Please design the middle link of a robot's finger, 30 a year. It curls 0 to 85° on the link above and carries the fingertip, which curls as much again. The pins are 3 mm, 16 long, knurled at one end and 23 mm apart.

From the upper pin:
- The link above ends in a ball of 16.6 mm with a slot 7.2 wide, which ends 6.7 mm above the pin. It grips the upper pin. In the slot a stop face begins 4.7 mm above the pin, 0.1 mm to the palm's side of it.
- The fingertip's tongue is 6.6 wide and 8.8 round, loose on its pin. A heel of 6.4 mm radius on its back must meet a stop when the finger is straight. The fingertip is hollowed for a ball of 16.6.
- Two 0.7 mm lines, one closing and one opening, run 5.7 mm to each side of the pins and on to the fingertip. The closing one pulls up to 180 N.

It handles cups and packets. The left hand also sprays water-based disinfectant from beside its index finger, so the link gets damp.

The link is small and full of crossing holes, and 30 a year pay for no mould, so it is sintered PA12, which takes up little water.

Its upper end is a tongue 6.6 mm wide, which leaves 0.3 mm on each side in the slot, with a loose 3.3 mm hole. A heel on its back, 6.4 mm in radius, carries the opening line round the joint and ends in a flat that meets the stop when the finger is straight. The body behind the tongue is hollowed to a sphere that clears the ball above by 0.3 mm, and cut away on the palm's side so that the joint can curl.

The lower end is a 16.6 mm ball with a 7.2 mm slot, its own stop face and a 2.96 mm hole that grips the pin's knurled end. Sintering alone can miss such a fit by 0.1 mm or more, so this hole is sintered at 2.7 mm and reamed to size. Two 2.2 mm ways lead the lines through.

The tongue is one weak place. If a bent line loads the pin with twice its pull, 360 N on 6.6 × 3 mm is 18 MPa, which the nylon bears.

The closing line's way is weaker, and can't stay bare nylon. At full curl the line turns by some 65° at the lower mouth. Even on an edge worn to a 2 mm radius, 180 N / (0.7 × 2 mm) is 129 MPa, over twice what PA12 bears, so the line would saw into the link. This way is therefore drilled out to 2.2 mm after sintering and lined with a bonded stainless tube, 2.1 mm outside, 1.6 inside and 7.6 long, with rounded mouths. The lower one is flared to 2.7 mm and lies in a countersink, which just clears the stop beside it. The line pushes this end of the tube sideways with 180 N × sin 65° = 163 N. Even if the nylon there bears four times the mean pressure, as under a stiff tube loaded at one end, 4 × 163 N / (2.1 × 7.6 mm) is 41 MPa, under the 48 or so that PA12 bears.

The model below is the link as it is sintered, with the countersink and with the gripping hole at 2.7 mm. The tube is a piece of its own and goes in afterwards, from below through the slot.

The tube saves the nylon, but not surely the line, which still bends round a lip of some 0.5 mm radius, less than its own thickness. Whether it lasts there is open: before the year's 30 are made, one lined link must be curled fully under 180 N a few thousand times, and its line looked over for fraying.

CAD program (CadQuery, mm):

```python
"""Finger middle."""

import math
import cadquery as cq

PIN_D = 3
PLAY = 0.3
GRIP = 0.04
REAM = 0.26  # left in the gripping hole, which is sintered at 2.7 and reamed to 2.96
TUBE_LIP = 2.7  # the flared end of the steel tube that lines the closing line's way

d, length = 16.6, 23  # diameter, link length
r = d / 2
arm = r - 2.6  # how far the tendons pass from the pins
end = (0, 0, -length)
diagonal = math.sqrt(0.5)

# A round link that comes down from +z and ends in a ball
top = length - 0.55 * r
link = (
    cq.Workplane("XZ", origin=end)
    .moveTo(0, -r)
    .threePointArc((r * diagonal, -r * diagonal), (r, 0))
    .lineTo(r, top)
    .lineTo(0, top)
    .close()
    .revolve(360, (0, 0, 0), (0, 1, 0))
)
link = link.cut(cq.Workplane("XY").sphere(r + PLAY))

# room to curl
room = (
    cq.Workplane("XY", origin=(0, -d, -r - PLAY - 0.1))
    .box(2 * d, d + 0.4, r + PLAY + 0.1, centered=(True, False, False))
)
link = link.cut(room)

# The tongue
link = link.union(cq.Workplane("YZ").circle(arm - 1.3).extrude(0.2 * d, both=True))

# the opening line runs over this heel, which ends at the stop
heel_r = arm + 0.7
heel = (
    cq.Workplane("YZ")
    .lineTo(heel_r, 0)
    .threePointArc((heel_r * diagonal, heel_r * diagonal), (0, heel_r))
    .close()
    .extrude(0.2 * d, both=True)
)
link = link.union(heel)
link = link.union(cq.Workplane("XY").rect(0.4 * d, 2 * (arm - 1.3)).extrude(-r - 2))
link = link.cut(cq.Workplane("YZ").circle((PIN_D + PLAY) / 2).extrude(d, both=True))

# In the ball end: the slot for the next link's tongue with the stop that it meets when straight, the pin's hole and the two tendon ways
slot = (
    cq.Workplane("YZ", origin=end)
    .polyline([
        (-d, -d),
        (d, -d),
        (d, arm + 1),
        (-0.1, arm + 1),
        (-0.1, arm - 1),
        (1.4 - arm, arm - 1),
        (1.4 - arm, arm + 1),
        (-d, arm + 1),
    ])
    .close()
    .extrude(0.2 * d + PLAY, both=True)
)
pin_hole = cq.Workplane("YZ", origin=end).circle((PIN_D - GRIP - REAM) / 2).extrude(d, both=True)
tendon_ways = (
    cq.Workplane("XY", origin=end)
    .pushPoints([(0, -arm), (0, arm)])
    .circle(2.2 / 2)
    .extrude(length)
)
link = link.cut(slot).cut(pin_hole).cut(tendon_ways)

# countersink for the tube's lip, at the way's lower mouth
countersink = cq.Solid.makeCone(
    TUBE_LIP / 2, 1.1, TUBE_LIP / 2 - 1.1, cq.Vector(0, -arm, arm + 1 - length), cq.Vector(0, 0, 1)
)
link = link.cut(cq.Workplane(obj=countersink))

result = link
```
